This is the lockable front door of a 4U rack computer; it folds down to uncover switches and drives. Measure x from the chassis centre, y back from the rack rails, z up from the underside. The pivot runs across at y = -7.2, z = 7, and nothing but the lock may swing below z = -0.4, where the next unit's space begins. A fixed panel ends at x = -37 on the left and a handle begins at x = 214.5 on the right; the top may reach z = 177.

When shut, the door must overlap the lid's front edge, which lies at y = -2.5 with its top at z = 175. It carries two hinge leaves on its inner face, on M3 studs welded to it at x = -28.25 and 191.15, z = 49 and 69, a 16 mm cam lock with 14 mm flats at x = 87.4, z = 155.5, and a 148 x 68 mm filter centred at x = 87.4, z = 84, through which it must admit air. The filter clips between two catches welded inside the door. A 0.5 mm plastic strip is glued across the face from z = 120 to 137.6. A 100 N lean on the open edge may mark it but not tear it off. 3,000 a year.

The door is a shallow pan of 1.2 mm mild steel, perforated on the punch, folded and powder-coated. The face stands at y = -12, so the pivot is 4.8 mm behind it. With the bottom edge at z = 0.7 and a 2.4 mm outside bend, the lowest point sweeps a radius of 7 mm; with its paint it comes down to about z = 0, inside the limit.

The top flange runs back to y = 2, so it covers the lid's edge by 4.5 mm. The left edge leaves 1 mm to the panel and the right edge 2.5 mm to the handle; the right corner is bevelled by 7 mm.

Air enters through 17 x 9 slots of 5.5 x 3.5 mm, 2,945 mm2 in all. Their field is 141 x 63 mm, inside the filter's outline. The lock's hole has the two flats, so the barrel cannot turn.

A 2 mm deep groove across the upper part stiffens the plain sheet. The face is still thin: a 100 N lean will probably leave it bent around the hinges.

CAD program (FreeCAD, mm):

```python
"""Door."""

import FreeCAD as App
import Part
from FreeCAD import Vector
from math import radians, tan

T = 1.2
BEND = 2 * T  # outside radius; the inside radius is one thickness
HEIGHT = 177
FASCIA_LIP = 2
FACE, SEAM, SEAM_GAP, FASCIA_X, CHAMFER = -12, -36.5, 1, 212, 7
LINING = FACE + T
VENT, VENT_PITCH, VENT_COLUMNS, VENT_TOP = (5.5, 3.5), (8.3, 7), 17, 112
VENT_ROWS = 9
DOOR_X = 87.4
GROOVE_Z, GROOVE_W, GROOVE_H, GROOVE_END = 141.3, 2.5, 2, 201.5
GROOVE_START = SEAM + 1.8
STRIP_Z = 128.8
SEAM_TOP = STRIP_Z + 4  # where the flanges along the seam end
LOCK_Z = 155.5
LOCK_D = 16
LOCK_FLATS = 14
LOCK_PLAY = 0.3
DOOR_BOTTOM, DOOR_SILL = 0.7, -5
PIVOT_Z = 7

XY = App.Rotation()
YZ = App.Rotation(Vector(1, 1, 1), 120)


def fold(plane, start, end, path):
    """A folded strip along the plane's normal. `path` follows the outside through its sharp corners; the metal lies to its left."""
    path = [Vector(x, y, start) for x, y in path]
    ways = [(b - a).normalize() for a, b in zip(path, path[1:])]
    back = []
    for point, a, b in zip(path, ways[:1] + ways, ways + ways[-1:]):
        inward = Vector(0, 0, 1).cross(a + b) * (T / (1 + a.dot(b)))
        back.append(point + inward)

    length = end - start
    outline = Part.makePolygon(path + back[::-1] + path[:1])
    strip = Part.Face(outline).extrude(Vector(0, 0, length))
    for corners, radius in ((path, BEND), (back, T)):
        middles = [corner + Vector(0, 0, length / 2) for corner in corners[1:-1]]
        edges = [
            edge for edge in strip.Edges
            if any((edge.CenterOfMass - middle).Length < 1e-4 for middle in middles)
        ]
        strip = strip.makeFillet(radius, edges)
    strip.Placement = App.Placement(Vector(0, 0, 0), plane)
    return strip


# The folded shell of the door
seam = SEAM + SEAM_GAP / 2
knee = FASCIA_X - CHAMFER
flat_end = knee - BEND * tan(radians(22.5))

door = fold(YZ, seam + BEND, flat_end, [(FASCIA_LIP, HEIGHT), (FACE, HEIGHT), (FACE, DOOR_BOTTOM), (DOOR_SILL, DOOR_BOTTOM)])
door = door.multiFuse([
    fold(YZ, seam, seam + BEND, [(FASCIA_LIP, HEIGHT), (FACE, HEIGHT), (FACE, SEAM_TOP + T)]),
    fold(XY, DOOR_BOTTOM + BEND, HEIGHT - BEND, [(knee - 10, FACE), (knee, FACE), (FASCIA_X, FACE + CHAMFER), (FASCIA_X, -0.8)]),
    fold(XY, DOOR_BOTTOM + BEND, SEAM_TOP, [(seam, 0), (seam, FACE), (seam + 10, FACE)]),
]).removeSplitter()

# bend relief, hidden by the plastic strip on the face
door = door.cut(Part.makeBox(BEND + 1, T, T, Vector(seam, FACE, SEAM_TOP)))

corners = [
    Vector(x, y, HEIGHT - T)
    for x, y in [
        (flat_end, FACE + BEND),
        (knee + BEND, FACE + BEND),
        (FASCIA_X, FACE + CHAMFER),
        (FASCIA_X, FASCIA_LIP),
        (flat_end, FASCIA_LIP),
    ]
]
top = Part.Face(Part.makePolygon(corners + corners[:1])).extrude(Vector(0, 0, T))
door = door.fuse(top).removeSplitter()

# room to swing
door = door.cut(Part.makeBox(FASCIA_X - SEAM, 2, PIVOT_Z + 1, Vector(SEAM, -2, 0)))

# The groove fades out short of the door's left and right edges
rib_w = GROOVE_W + 2 * GROOVE_H
rib = Part.makeBox(
    GROOVE_END - GROOVE_START, T + GROOVE_H, rib_w,
    Vector(GROOVE_START, FACE, GROOVE_Z - rib_w / 2),
)
rib = rib.makeFillet(1 + GROOVE_H, [edge for edge in rib.Edges if edge.BoundBox.YLength > T])
rib = rib.makeChamfer(GROOVE_H, [edge for edge in rib.Edges if edge.BoundBox.YMin > LINING])
door = door.fuse(rib).cut(rib.translated(Vector(0, -T, 0)))

# The M16 cam-lock barrel with its two flats.
flats = LOCK_FLATS + LOCK_PLAY
lock = Part.makeCylinder(
    (LOCK_D + LOCK_PLAY) / 2, T, Vector(DOOR_X, FACE, LOCK_Z), Vector(0, 1, 0)
).common(
    Part.makeBox(flats, T, 2 * LOCK_D, Vector(DOOR_X - flats / 2, FACE, LOCK_Z - LOCK_D))
)
door = door.cut(lock)

vents = [
    Part.makeBox(
        VENT[0], T, VENT[1],
        Vector(
            DOOR_X + (column - (VENT_COLUMNS - 1) / 2) * VENT_PITCH[0] - VENT[0] / 2,
            FACE,
            VENT_TOP - row * VENT_PITCH[1] - VENT[1] / 2,
        ),
    )
    for column in range(VENT_COLUMNS)
    for row in range(VENT_ROWS)
]
door = door.cut(Part.makeCompound(vents)).removeSplitter()

result = door
Part.show(result)
```
